Front half of a robot toy's left arm, which a child swings by hand. Datum: shoulder centre, x outward, y rear, z up along the hanging arm, in mm.
- Body: a 9.2 mm bearing on the x axis, from x −9 to −13. A stop inside meets the arm 7.6 below the axis. A rubber pad in the bearing's front, 2.6 wide about x −11.65, is squeezed 0.4 against the arm and holds it where the child leaves it.
- Back half of the arm: meets at y 0; one 2.3 × 8 screw comes forward at x 6.2, z −18.8.
- Hand: enters a mouth at x 7.5, z −33.7, whose axis leans 5 degrees outward going down. The hand is 16.7 across there, with a flange 18.6 × 1.2 and a small key on its outer side.
- A 3 mm LED shines down into the hand; its flange, 3.8 × 1, lies 4.4 to 5.4 above the mouth. Two 0.7 mm wires reach it from the body.

A child may push with 10 N at the hand's tip, 55 below the shoulder, against the stop. 200,000 a year.

Hand, LED and wires all have to go inside, so the arm is split lengthwise and closes round them with one screw. It is moulded in ABS with 1.5 mm walls.

The shoulder end is half of a 9 mm peg with an 11.4 mm flange behind the bearing, so the arm can't be pulled out. A 4.4 mm bore through the peg takes the wires. Below the flange hangs a 6 mm lug for the stop. A push of 10 N at 55 mm gives 550 / 7.6 = 72 N there, which the two halves of the lug share.

At the cuff, a groove holds the hand's flange and a notch takes its key, so the hand neither drops out nor turns. A bulkhead and a finger above it grip the LED's flange. The screw boss stands 15 mm up the forearm, clear of the LED. Fine lines and a small elbow pad, 0.35 mm deep or high, dress the visible side.

The model, in build123d:

```python
"""Left arm front."""

from math import radians, tan
from build123d import *

WALL, RIB, PLAY = 1.5, 1.2, 0.2
CORE_DRAFT = 0.6
PILOT_D, CLEAR_D, HEAD_ROOM_D, BOSS_D, TUBE_D = 1.9, 2.5, 4.9, 5, 7.4
SPIGOT, SEAT = 1, 2.6  # a boss enters its tube by SPIGOT; the screw's head bears SEAT behind the seam
SHOULDER_X = 31
SHOULDER_R = 10.6
PAD_X = 22
CUFF_X, CUFF_Z, ARM_SPLAY, UPPER_ARM_R, FOREARM_L = 7.5, -33.7, 5, 7, 24
PEG_D, PEG_BORE_D, PEG_FLANGE_D, PEG_FLANGE_T, PEG_IN_X = 9, 4.4, 11.4, 2.4, 18
LUG_W = 6
STOP_R = 9
ARM_SCREW_UP = 15
FOREARM_R, CUFF_R, WRIST_R = {1: 12.2, -1: 11.3}, {1: 11.2, -1: 9.6}, {1: 8.6, -1: 7.1}  # left (gun) and right (drill)
LINE_W, LINE_DEPTH = 0.6, 0.35  # panel lines
SHOULDER_LINE, INNER_LINE = [(6.7, 5.1), (9.4, 2.9)], [(-7.4, 4.8), (-7.4, 14.5)]  # (outward, up) from the shoulder's middle and from the cuff's mouth
OUTER_LINE = {1: [(10.2, 11.1), (11.1, 5.2)], -1: [(9.3, 11.1), (9.9, 5.2)]}
ELBOW_PAD = [(-6.2, 17), (-3.8, 17), (-3.8, 19.8), (-5.6, 19.8)]
UP = Vector(0, 0, 1)
FORE = Vector(0, -1, 0)
AFT = Vector(0, 1, 0)
LEFT = Vector(1, 0, 0)
BASED = (Align.CENTER, Align.CENTER, Align.MIN)
CUT, KEEP = Mode.SUBTRACT, Mode.INTERSECT


def slope(angle):
    return tan(radians(angle))


def facing(at, way):
    """A work plane at a point; its x is the product's x, or y where it faces along x."""
    return Plane(at, x_dir=AFT if abs(way.X) > 0.5 else LEFT, z_dir=way)


def boss(places, way, d, length, mode=Mode.ADD, draft=CORE_DRAFT):
    """Round features, d across at each place, that narrow along way (or widen, with a negative draft)."""
    with Locations(*[facing(at, way) for at in places]):
        if draft:
            Cone(d / 2, d / 2 - length * slope(draft), length, align=BASED, mode=mode)
        else:
            Cylinder(d / 2, length, align=BASED, mode=mode)


def drafted(outline, planes, length, mode=Mode.ADD, draft=CORE_DRAFT):
    """A sketch, extruded with draft from each of the planes."""
    solids = [Solid.extrude(face, UP * length) for face in outline.faces()]
    if draft:
        solids = [solid.draft(solid.faces().sort_by(Axis.Z)[1:-1], Plane.XY, draft) for solid in solids]
    add([plane * solid for plane in planes for solid in solids], mode=mode)


def outline_of(*loops, radius=0):
    """A sketch of polygons with rounded corners."""
    with BuildSketch(mode=Mode.PRIVATE) as outline:
        for points in loops:
            turn = sum(a[0] * b[1] - a[1] * b[0] for a, b in zip(points, [*points[1:], points[0]]))
            Polygon(*points[::1 if turn > 0 else -1], align=None)
        if radius:
            fillet(outline.vertices(), radius)
    return outline.sketch


def flipped(points):
    return [(-x, z) for x, z in points]


def strokes(*lines, width=LINE_W):
    """A sketch of straight lines with round ends."""
    with BuildSketch(mode=Mode.PRIVATE) as outline:
        for a, b in lines:
            SlotCenterPoint((Vector(a) + Vector(b)) / 2, b, width)
    return outline.sketch


def turned(points, plane=Plane.XZ, mode=Mode.ADD):
    """A profile of (radius, height), revolved about the plane's y axis."""
    revolve(plane * outline_of(points).face(), Axis(plane.origin, plane.y_dir), mode=mode)


def pilots(places, way, depth, d=PILOT_D):
    """Blind holes for the tapping screws, with a lead-in."""
    boss(places, way, d, depth, CUT)
    boss(places, way, d + 0.5, 0.4, CUT, 40)


def screw_seats(places, way, length):
    """Bores a tube whose mouth is at the seam: socket for the boss, clearance hole and the screw's well."""
    boss([Vector(at) - way * PLAY for at in places], way, BOSS_D + PLAY, SPIGOT + PLAY, CUT)
    boss(places, way, CLEAR_D, SEAT, CUT, 0)
    boss([Vector(at) + way * SEAT for at in places], way, HEAD_ROOM_D, length, CUT, -CORE_DRAFT)


def seam_plane(y, side):
    """A plane for outlines in (x, z), facing out of the front or the back half; the back's is seen from behind."""
    return Plane((0, y, 0), x_dir=LEFT * -side, z_dir=AFT * side)


def cuff_place(hand):
    """The middle of the cuff's mouth in its arm's frame, with z up the forearm."""
    return Location((hand * CUFF_X, 0, CUFF_Z), (0, -hand * ARM_SPLAY, 0))


def arm_form(hand, inset=0.0):
    """Shoulder ball, upper arm and forearm about the middle of the shoulder, inset from the skin."""
    cuff, mouth = Plane(cuff_place(hand)), CUFF_R[hand] - inset
    with BuildPart(mode=Mode.PRIVATE) as arm:
        Sphere(SHOULDER_R - inset, rotation=(90, 0, 90 + 90 * hand))
        split(bisect_by=Plane((hand * (PAD_X + PLAY - SHOULDER_X + inset), 0, 0), z_dir=LEFT * hand))
        with Locations(Location((hand * 1.2, 0, -3), (0, 180 - hand * 16, 0))):
            Cylinder(UPPER_ARM_R - inset, 17, align=BASED)
        with BuildSketch(Plane(cuff.origin, x_dir=cuff.x_dir, z_dir=-cuff.y_dir)):
            with BuildLine():
                Polyline((0, FOREARM_L - inset), (0, inset - 0.4), (mouth - 0.4, inset), (mouth, inset + 0.5))
                Spline((mouth, inset + 0.5), (FOREARM_R[hand] - inset, 9), (FOREARM_R[hand] - 2 - inset * 0.85, 17.5 - inset * 0.5), (2, FOREARM_L - inset))
                Line((2, FOREARM_L - inset), (0, FOREARM_L - inset))
            make_face()
        revolve(axis=Axis(cuff.origin, cuff.z_dir))
    return arm.part


def arm_screw(hand):
    return (cuff_place(hand) * Pos(0, 0, ARM_SCREW_UP)).position


hand = 1
side = -1

out, cuff = AFT * side, cuff_place(hand)
lengthwise = Plane(Plane(cuff).origin, x_dir=Plane(cuff).x_dir, z_dir=-Plane(cuff).y_dir)
peg_x, flange_x = hand * (PAD_X + PLAY - SHOULDER_X + 0.5), hand * (PEG_IN_X - PLAY - SHOULDER_X)
with BuildPart(mode=Mode.PRIVATE) as arm:
    add(arm_form(hand))
    groove = CUFF_R[hand] + (FOREARM_R[hand] - CUFF_R[hand]) * 0.6
    turned([(groove - 0.3, 3.6), (groove + 1, 2.6), (groove + 1, 4.6)], lengthwise, CUT)  # cuff line
    if side < 0:
        outward = (lambda points: points) if hand > 0 else flipped
        with BuildPart(mode=CUT):  # panel lines on shoulder and forearm
            drafted(strokes(outward(SHOULDER_LINE)), [seam_plane(0, side)], 15, draft=0)
            drafted(strokes(outward(INNER_LINE), outward(OUTER_LINE[hand])), [lengthwise], 15, draft=0)
            add(arm_form(hand, LINE_DEPTH), mode=CUT)
        with BuildPart():  # pad inside the elbow
            drafted(outline_of(outward(ELBOW_PAD), radius=0.4), [lengthwise], 15, draft=0)
            add(arm_form(hand, -LINE_DEPTH), mode=KEEP)
    boss([(peg_x, 0, 0)], LEFT * -hand, PEG_D, abs(flange_x - peg_x), draft=0)  # peg, flange and stop lug
    boss([(flange_x, 0, 0)], LEFT * -hand, PEG_FLANGE_D, PEG_FLANGE_T, draft=0)
    with Locations((flange_x - hand * PEG_FLANGE_T / 2, 0, -STOP_R / 2)):
        Box(PEG_FLANGE_T, LUG_W, STOP_R)
    with BuildPart(mode=CUT):  # the room inside
        add(arm_form(hand, WALL))
        boss([arm_screw(hand) - out], out, BOSS_D if side < 0 else TUBE_D, 15, CUT, -CORE_DRAFT)
        for up, width, length in ((3.65, 30, 14), (6.1, 3.2, 12.6)):  # a bulkhead and a finger hold the lamp's flange
            with BuildSketch(mode=Mode.PRIVATE) as web:
                Rectangle(width, RIB + 0.2)
            drafted(web.sketch, [Plane((cuff * Pos(0, side * 13, up)).position, x_dir=lengthwise.x_dir, z_dir=-out)], length, CUT)
    boss([(flange_x - hand * 3, 0, 0)], LEFT * hand, PEG_BORE_D, 11, CUT, 0)  # wire way
    turned([(0, -1), (WRIST_R[hand] + 0.1, -1), (WRIST_R[hand] + 0.1, WALL), (WRIST_R[hand] + 0.8, WALL), (WRIST_R[hand] + 0.8, 2.9), (1.55, 2.9), (1.55, 4.6), (0, 4.6)], lengthwise, CUT)
    with Locations(cuff * Pos(hand * (WRIST_R[hand] - 0.3), 0, 0.5)):  # notch for the hand's key
        Box(2, 2.2, 2.6, mode=CUT)
    split(bisect_by=seam_plane(0, side))
    if side < 0:
        boss([arm_screw(hand)], AFT, BOSS_D, SPIGOT, draft=6)
        pilots([arm_screw(hand) + AFT * SPIGOT], FORE, 8.5)
    else:
        screw_seats([arm_screw(hand)], AFT, 14)

result = arm.part
```
